Twelve coils are wound straight onto the teeth of a motor's stator. At the front end, and for the front half of the slots, something must keep the wire off the steel and hold each coil in its place.

- Stack: 22 mm long, bore 44 mm, outside 82 mm; the other half of the slots is lined from the rear.
- Teeth: twelve, 6.5 mm wide. The slots run from 23.5 to 35 mm from the axis, measured along a tooth, with 0.5 mm corner radii and 2.6 mm mouths.
- Wire: 0.85 mm over its enamel, eleven rows along each tooth, up to three layers. The enamel should not stretch more than 25% at a bend.
- A 1.8 mm winding needle passes through the mouths.
- A 43 mm rotor turns inside.
- Up to 120 °C, 24 V; 20,000 a year.

One moulding at each end replaces twelve slot papers and two end rings, and leaves no papers to place by hand. PA6-GF30 keeps its stiffness when warm and fills thin walls.

A 1.6 mm plate lies on the stack, and from it a 0.8 mm liner enters each slot with 0.15 mm of play. The liners are 10.7 mm long, 0.3 short of half the stack, so they cannot meet those from the rear.

Wire bends over the plate's edges along each tooth. At 1.5 mm radius the enamel stretches by 0.85 / 3.85 = 22%. Two cheeks per tooth, 5.2 mm high from the stack, hold the coil's ends. They leave 9.6 mm for eleven rows, which need 9.35. Inside the slots, over 12.3 mm, the draft takes 0.11 mm from each end of the rows, and leaves 9.39 at the liners' tips. Liners of 0.85 mm would leave 9.29 there, 0.06 too little. The same coils fill the rear half of the slots, where the liners are still drawn 0.85 mm thick. Before the moulds are made, these must be thinned to 0.8 mm too, with cheeks 9.6 mm apart; the rear insulator's designer is asked for this. The plate's 45 mm bore clears the rotor.

Liners draft by 0.5 degrees and cheeks by 1 degree, both away from the face on the stack, where the mould parts.

The model, in FreeCAD:

```python
"""Front insulator."""

import math
import FreeCAD as App
import Part
from FreeCAD import Vector

SHORT_DRAFT = 3
EDGE_BREAK = 0.2
SLOTS = 12
TOOTH_W, TIP_BACK, YOKE_FLAT = 6.5, 23.5, 35  # the last two from the axis, along a tooth
SLOT_MOUTH, SLOT_R = 2.6, 0.5
LINER_T, LINER_L, LINER_PLAY, LINER_DRAFT = 0.8, 10.7, 0.15, 0.5  # so thin that eleven rows of wire fit at the liners' tips
END_PLATE_T, END_PLATE_D, END_PLATE_BORE = 1.6, 77, 45
CHEEK_H, CHEEK_T, INNER_CHEEK_W, OUTER_CHEEK_W = 5.2, 1.2, 8.6, 12
PLASTIC_DRAFT = 1
COIL_R = 1.5  # the insulators' edges, round which the wire is bent


def tan(degrees):
    return math.tan(math.radians(degrees))


SLOT_ANGLE = 360 / SLOTS
COIL_START = TIP_BACK + LINER_PLAY + LINER_T
COIL_END = YOKE_FLAT - LINER_PLAY - LINER_T


def drafted(outline, start, end, angle):
    """The outline at z = start, extruded to z = end with its sides leaning in by angle."""
    lean = abs(end - start) * tan(angle)
    return Part.makeLoft([outline(0, start), outline(lean, end)], True, True)


def around(shape):
    """A copy of the shape for each slot or tooth."""
    return [shape.rotated(Vector(0, 0, 0), Vector(0, 0, 1), i * SLOT_ANGLE) for i in range(SLOTS)]


def across(points):
    """The points mirrored in the middle of the first slot, in reverse order."""
    c, s = math.cos(math.radians(SLOT_ANGLE)), math.sin(math.radians(SLOT_ANGLE))
    return [Vector(p.x * c + p.y * s, p.x * s - p.y * c, p.z) for p in reversed(points)]


def slot_side(inset, z):
    """The side of the first slot along the tooth on the x axis, from tip to yoke."""
    y = TOOTH_W / 2 + inset
    return [Vector(TIP_BACK + inset, y, z), Vector(YOKE_FLAT - inset, y, z)]


def slot_corner(x, z):
    """A corner in the middle of the first slot, between two flats at x from the axis."""
    return Vector(x, x * tan(SLOT_ANGLE / 2), z)


def rounded_slot(inset, radius, z):
    """A winding slot, between parallel teeth and a twelve-sided yoke, rounded at the teeth."""
    side = slot_side(inset, z)
    points = [slot_corner(TIP_BACK + inset, z)] + side + [slot_corner(YOKE_FLAT - inset, z)] + across(side)
    edges, ends = [], []
    for i, p in enumerate(points):
        if i in (0, 3):
            ends.append((p, p))
            continue
        # the corners at the teeth are square
        u = (points[i - 1] - p).normalize() * radius
        v = (points[(i + 1) % len(points)] - p).normalize() * radius
        ends.append((p + u, p + v))
    for i, (first, last) in enumerate(ends):
        if i not in (0, 3):
            middle = points[i] + (first + last - points[i] * 2) * (1 - math.sqrt(0.5))
            edges.append(Part.Arc(first, middle, last).toShape())
        edges.append(Part.LineSegment(last, ends[(i + 1) % len(ends)][0]).toShape())
    return Part.Wire(edges)


def liner_outline(inset, z):
    return rounded_slot(LINER_PLAY + inset, SLOT_R - inset, z)


def room_outline(inset, z):
    """The room for a coil, open toward the rotor."""
    mouth = SLOT_MOUTH + 2 * EDGE_BREAK
    c, s = math.cos(math.radians(SLOT_ANGLE / 2)), math.sin(math.radians(SLOT_ANGLE / 2))
    wall = LINER_PLAY + LINER_T + inset
    half = mouth / 2 - inset
    end_y = TIP_BACK * s - mouth / 2 * c + inset  # squares the liners' ends

    def mouth_point(r):
        return Vector(r * c + half * s, r * s - half * c, z)

    side = [
        mouth_point(TIP_BACK - TOOTH_W / 2 + inset),
        mouth_point((end_y + half * c) / s),
        Vector(TIP_BACK + wall, end_y, z),
    ] + slot_side(wall, z)
    points = side + [slot_corner(YOKE_FLAT - wall, z)] + across(side)
    return Part.makePolygon(points + [points[0]])


def make_cheek(x, width):
    """A cheek on the tooth along the x axis, from x outward."""
    def outline(inset, z):
        x1, x2, y = x + inset, x + CHEEK_T - inset, width / 2 - inset
        return Part.makePolygon([Vector(x1, -y, z), Vector(x2, -y, z), Vector(x2, y, z), Vector(x1, y, z), Vector(x1, -y, z)])

    return drafted(outline, END_PLATE_T, CHEEK_H, PLASTIC_DRAFT)


def make_front_insulator():
    """An end plate with a rounded cap and two cheeks for each coil, and a liner for half of each slot; z = 0 lies on the stack."""
    liners = around(drafted(liner_outline, 0, -LINER_L, LINER_DRAFT))
    rooms = around(drafted(room_outline, END_PLATE_T, -LINER_L, LINER_DRAFT))
    lean = END_PLATE_T * tan(SHORT_DRAFT)
    plate = Part.makeCone(END_PLATE_D / 2, END_PLATE_D / 2 - lean, END_PLATE_T)
    plate = plate.cut(Part.makeCone(END_PLATE_BORE / 2, END_PLATE_BORE / 2 + lean, END_PLATE_T))
    plate = plate.rotated(Vector(0, 0, 0), Vector(0, 0, 1), SLOT_ANGLE / 2)  # the bore's seam falls in a slot's mouth
    cheeks = around(make_cheek(COIL_START - CHEEK_T, INNER_CHEEK_W)) + around(make_cheek(COIL_END, OUTER_CHEEK_W))

    insulator = plate.fuse(liners).cut(rooms).removeSplitter()
    coil_edges = [
        e for e in insulator.Edges
        if abs(e.CenterOfMass.z - END_PLATE_T) < 0.001 and abs(e.Length - (COIL_END - COIL_START)) < 0.01
    ]
    insulator = insulator.makeFillet(COIL_R, coil_edges)  # along each tooth
    return insulator.fuse(cheeks).removeSplitter()


result = make_front_insulator()
Part.show(result)
```
